A vertical lifting screw meets a horizontal drive shaft through mitre gears; where their axes cross is the datum, x along the shaft. This part carries the screw's lower end and keeps the gears in mesh. The screw stands on a 51100 thrust bearing (24 mm outside, 9 high) whose underside is at z -39, and is guided by a 6000 bearing (26 x 8) whose underside is at -50. The shaft's bearing block stands at x 52 with its foot at -32, on M6 threads at y ±20 and 4 mm dowels at y ±9. Four 16 mm rods, tapped M8, come down at (±50, ±42) and end at -34. The cabinet floor is at -58.5. A forced handwheel puts 1.5 kN down on the thrust bearing. Dry, greased surroundings; 60 a year.

Everything that decides the gear mesh meets here, so I make it one milled plate of 6061, 130 x 110 x 18, anodised.

- The top lies at -32, where the block stands. Two 4 mm dowel holes locate the block, and its M6 screws come from below with sunk heads.
- A 24.4 mm pocket, 7 mm deep, puts the thrust bearing at its height with play, so that the radial bearing alone centres the screw.
- From below, a 26 mm press seat takes the 6000. It is 8.3 mm deep, which leaves the screw 0.3 mm of end float.
- Between the two seats a 2.7 mm web remains round a 17 mm hole. Even with 1.5 kN at the hole's edge it bends with 6 x 1,500 x 4.5 / (π x 26 x 2.7²) = 68 MPa, well within 6061-T6.
- Four seats, 16.2 mm across and 2 mm deep, locate the rods. Their M8 heads sink 8 mm into the underside, clear of the floor.

CAD program (CadQuery, mm):

```python
"""Lift bracket.

The origin is in the middle of the underside, 50 mm below the point where the axes cross.
BRACKET_Z, BRACKET_TOP, SHAFT_Z and THRUST_Z are heights above the bench, where that point lies at 80.
"""

import cadquery as cq

LEAD_IN = 0.5
CLEAR = {3: 3.4, 4: 4.5, 5: 5.5, 6: 6.6, 8: 9.0}  # ISO 273
SEAT = 2
SEAT_PLAY = 0.2
SEAT_EDGE = 0.3
BRACKET_W, BRACKET_L, BRACKET_T, BRACKET_Z, BRACKET_HOLE, BRACKET_CBORE = 130, 110, 18, 30, 17, (15, 8)
SPACER_D, SPACERS = 16, [(x, y) for x in (-50, 50) for y in (-42, 42)]
BRACKET_TOP = BRACKET_Z + BRACKET_T
SHAFT_Z = 80
GEAR_BACK = 30
B6000 = (10, 15.1, 26, 8)
B51100 = (10, 11, 24, 9)
BEARING_GRIP, END_FLOAT = 0.01, 0.3  # interference of the 6000 in its seat, and the lift screw's axial play
THRUST_Z = SHAFT_Z - GEAR_BACK - B51100[3]
BLOCK_X = 52
BLOCK_SCREWS = (-20, 20)
BLOCK_CBORE = (11, 6)
BLOCK_DOWELS = (-9, 9)
DOWEL_D = 4
DOWEL_L = 16

top = cq.Workplane("XY", origin=(0, 0, BRACKET_T))
underside = cq.Workplane(cq.Plane(origin=(0, 0, 0), xDir=(1, 0, 0), normal=(0, 0, -1)))

# bearing seats
part = (
    cq.Workplane("XY")
    .box(BRACKET_W, BRACKET_L, BRACKET_T, centered=(True, True, False))
    .copyWorkplane(underside)
    .pushPoints([(0, 0)])
    .cboreHole(BRACKET_HOLE, B6000[2] - BEARING_GRIP, B6000[3] + END_FLOAT)
    .copyWorkplane(top)
    .pushPoints([(0, 0)])
    .hole(B51100[2] + 2 * SEAT_PLAY, BRACKET_TOP - THRUST_Z)
    .faces("<Z or >Z")
    .edges("%CIRCLE")
    .chamfer(LEAD_IN)
)

# spacer seats and their screws
part = (
    part.copyWorkplane(top)
    .pushPoints(SPACERS)
    .hole(SPACER_D + SEAT_PLAY, SEAT)
    .faces(">Z")
    .edges(cq.selectors.RadiusNthSelector(0))
    .chamfer(SEAT_EDGE)
    .copyWorkplane(underside)
    .pushPoints(SPACERS)
    .cboreHole(CLEAR[8], *BRACKET_CBORE)
)

# block screws and dowels
part = (
    part.copyWorkplane(underside)
    .pushPoints([(BLOCK_X, y) for y in BLOCK_SCREWS])
    .cboreHole(CLEAR[6], *BLOCK_CBORE)
    .copyWorkplane(top)
    .pushPoints([(BLOCK_X, y) for y in BLOCK_DOWELS])
    .hole(DOWEL_D, DOWEL_L / 2)
)

result = part
```
